Housing for the adjustable stops behind a 42 mm actuator body. Heights are from the body's rear face, angles from midway between its ports.

- Body: round-ended pockets, 7.5 wide and 4.5 deep, with M4 threads, on a 36 mm circle at 60, 180, 300°.
- Inside turns a lever of 13.4 mm radius, at 3 to 12.5 mm height; an 8 mm stem runs on out of the back.
- Two stop blocks, radius 6.2 to 13.8 and 5.8 high, must meet the lever's upper 5.5 mm. Each is clamped by an M3 screw at radius 9.7 with 2,170 N, under a plate of radius 6.1 to 12.7, anywhere from 37 to 157° to its side. The lever strikes with 115 N.
- A switch unit follows, with 7.2 mm lugs 4.6 long and M4 screws on the same circle at 0, 120, 240°.
- Length up to 25 mm; 3,000 a year.

Lugs, pockets, arc slots and an inner web would take long milling from solid, so at 3,000 a year the ring is die-cast in A380, parted at the face on the body. The two inner rooms have 2° of draft and the outside 0.6°.

A 3 mm web at 13.5 mm height divides the ring. Lever and blocks work before it, and the clamp screws are reached from behind. The blocks hang down to 7.7 mm, well into the lever's upper part. A guide bore of 14.1 mm radius keeps them in line.

Both web faces are cast with 0.3 mm of stock, milled, and masked from paint, because paint under a clamp creeps. Bare metal at a friction of 0.15 holds 2,170 × 0.15 = 325 N on each face, against 115 N.

The slots are 3.3 mm wide for the M3 screws. Three lugs with 0.15 mm of side play key the ring to the body. Six pockets at the back take three screw heads and the switch unit's three lugs.

The part in CadQuery (millimetres):

```python
"""Adjuster ring. Both faces of the web are milled and stay free of paint and grease, so that the stops are clamped on bare metal."""

import cadquery as cq
from math import acos, asin, cos, degrees, radians, sin, tan

BODY_D, BOLT_CIRCLE, BOLT, POCKET_W, POCKET_H = 42, 36, 4, 7.5, 4.5
PITCH = {2: 0.4, 2.5: 0.45, 3: 0.5, 4: 0.7, 5: 0.8}  # ISO 261 coarse threads
SCREW_PLAY = 0.3  # clearance holes, ISO 273 fine for M4 and M5
EDGE = 0.3
DRAFT = 0.6
CORE_DRAFT = 1
DIE_DRAFT = 2
RING_L, LUG_PLAY = 22, 0.15
RING_WALL, POCKET_WALL, WEB_Z, WEB_T, WEB_HOLE, COLLAR_D, COLLAR_H = 3, 1.1, 13.5, 3, 9, 11.6, 1.5
WEB_STOCK, WEB_SEAT_R = 0.3, 12.9
GUIDE_R, GUIDE_H, CAST_FILLET, FLOOR_FILLET, RING_TAPPED, RING_DRILLED = 14.1, 2, 1.2, 0.6, 6.6, 8
SLOT_R, SLOT_W, ADJUSTED_SWING = 9.7, 3.3, 240
BLOCK_HALF = 20
BUMPER_HALF = 17
BLOCK_NEAR = BUMPER_HALF + BLOCK_HALF
BLOCK_FAR = BLOCK_NEAR + ADJUSTED_SWING / 2
SCREWED, TAPPED = (0, 120, 240), (60, 180, 300)


def polar(r, angle, center=(0, 0)):
    return center[0] + r * cos(radians(angle)), center[1] + r * sin(radians(angle))


def lean(height, draft):
    return height * tan(radians(draft))


def cone(bottom_r, top_r, height, z=0):
    return cq.Workplane(obj=cq.Solid.makeCone(bottom_r, top_r, height, cq.Vector(0, 0, z)))


def drafted(outline, z, height, angle):
    """A solid whose walls lean in from the outline at z by the draft angle."""
    start = outline(0).val().moved(cq.Location((0, 0, z)))
    end = outline(lean(abs(height), angle)).val().moved(cq.Location((0, 0, z + height)))
    return cq.Workplane(obj=cq.Solid.makeLoft([start, end], True))


def pocket(width, inset):
    """A round-ended pocket on the bolt circle, open at the rim."""
    return (
        cq.Workplane("XY")
        .center((BOLT_CIRCLE + width) / 2, 0)
        .slot2D(2 * (width - inset), width - 2 * inset)
    )


def room(boss_w, inset):
    """The room inside the ring wall, with rounded corners beside the six bosses."""
    wall_r = BODY_D / 2 - RING_WALL - inset
    boss_r = boss_w / 2 + inset
    fillet_r = CAST_FILLET - inset
    bolt_r = BOLT_CIRCLE / 2
    center_r, reach = wall_r - fillet_r, boss_r + fillet_r
    # directions of the fillet's centre from the axis, and of the boss from the fillet's centre
    a = degrees(acos((center_r**2 + bolt_r**2 - reach**2) / (2 * center_r * bolt_r)))
    b = degrees(asin(center_r * sin(radians(a)) / reach))

    def corner(angle, side, turn):
        return polar(fillet_r, angle + side * turn, polar(center_r, angle + side * a))

    outline = cq.Workplane("XY").moveTo(*polar(wall_r, -a))
    for angle in range(0, 360, 60):
        outline = (
            outline
            .threePointArc(corner(angle, -1, (a - b) / 2), corner(angle, -1, -b))
            .threePointArc(polar(bolt_r - boss_r, angle), corner(angle, 1, -b))
            .threePointArc(corner(angle, 1, (a - b) / 2), corner(angle, 1, a))
            .threePointArc(polar(wall_r, angle + 30), polar(wall_r, angle + 60 - a))
        )
    return outline.close()


def arc_slot(start, inset):
    """A round-ended slot along the circle of the block screws."""
    end = start + BLOCK_FAR - BLOCK_NEAR
    middle = (start + end) / 2
    half = SLOT_W / 2 - inset
    return (
        cq.Workplane("XY")
        .moveTo(*polar(SLOT_R + half, start))
        .threePointArc(polar(SLOT_R + half, middle), polar(SLOT_R + half, end))
        .threePointArc(polar(half, end + 90, polar(SLOT_R, end)), polar(SLOT_R - half, end))
        .threePointArc(polar(SLOT_R - half, middle), polar(SLOT_R - half, start))
        .threePointArc(polar(half, start - 90, polar(SLOT_R, start)), polar(SLOT_R + half, start))
        .close()
    )


def bolts(angles):
    return [polar(BOLT_CIRCLE / 2, angle) for angle in angles]


def make_adjuster_casting():
    """Origin: middle of the face that lies on the body. Lever and blocks lie before the web, the block screws behind it."""
    rim, under, top = BODY_D / 2, WEB_Z - WEB_STOCK, WEB_Z + WEB_T + WEB_STOCK
    hole_l = top + COLLAR_H - under
    lug_w, lug_h = POCKET_W - 2 * LUG_PLAY, POCKET_H - LUG_PLAY

    ring = cone(rim, rim - lean(RING_L, DRAFT), RING_L).faces(">Z").edges().chamfer(EDGE)

    # the three lugs by which the ring sits in the tapped pockets
    lug = drafted(lambda inset: pocket(lug_w, inset), 0, -lug_h, CORE_DRAFT).intersect(
        cone(rim - lean(lug_h, CORE_DRAFT), rim, lug_h, -lug_h)
    )
    for angle in TAPPED:
        ring = ring.union(lug.rotate((0, 0, 0), (0, 0, 1), angle))

    recess = drafted(lambda inset: pocket(POCKET_W, inset), RING_L, -POCKET_H, CORE_DRAFT)
    for angle in SCREWED + TAPPED:
        ring = ring.cut(recess.rotate((0, 0, 0), (0, 0, 1), angle))

    lever_room = (
        drafted(lambda inset: room(lug_w, inset), 0, WEB_Z - GUIDE_H, DIE_DRAFT)
        .faces(">Z").edges().fillet(FLOOR_FILLET)
    )
    ring = ring.cut(lever_room)
    ring = ring.cut(cone(GUIDE_R + lean(under, DIE_DRAFT), GUIDE_R, under))

    screw_room = drafted(
        lambda inset: room(POCKET_W + 2 * POCKET_WALL, inset), RING_L, top - RING_L, DIE_DRAFT
    )
    ring = ring.cut(screw_room)

    ring = ring.union(cone(COLLAR_D / 2, COLLAR_D / 2 - lean(COLLAR_H, DIE_DRAFT), COLLAR_H, top))
    ring = ring.cut(cone(WEB_HOLE / 2, WEB_HOLE / 2 + lean(hole_l, DIE_DRAFT), hole_l, under))

    for start in (BLOCK_NEAR, -BLOCK_FAR):
        ring = ring.cut(
            drafted(lambda inset: arc_slot(start, inset), under, top - under, -DIE_DRAFT)
        )
    return ring


casting = make_adjuster_casting()

guide = cq.Workplane("XY", origin=(0, 0, WEB_Z)).circle(GUIDE_R).extrude(-WEB_STOCK)
seat = (
    cq.Workplane("XY", origin=(0, 0, WEB_Z + WEB_T))
    .circle(WEB_SEAT_R)
    .circle(COLLAR_D / 2)
    .extrude(WEB_STOCK)
)
clearance = (
    cq.Workplane("XY", origin=(0, 0, -POCKET_H))
    .pushPoints(bolts(TAPPED))
    .circle((BOLT + SCREW_PLAY) / 2)
    .extrude(POCKET_H + RING_L)
)
screwed = cq.Workplane("XY", origin=(0, 0, RING_L - POCKET_H)).pushPoints(bolts(SCREWED))
threads = screwed.circle(BOLT / 2).extrude(-RING_TAPPED)
cores = (
    cq.Workplane("XY", origin=(0, 0, RING_L - POCKET_H))
    .pushPoints(bolts(SCREWED))
    .circle((BOLT - PITCH[BOLT]) / 2)
    .extrude(-RING_DRILLED)
)

result = casting.cut(guide).cut(seat).cut(clearance).cut(threads).cut(cores)
```
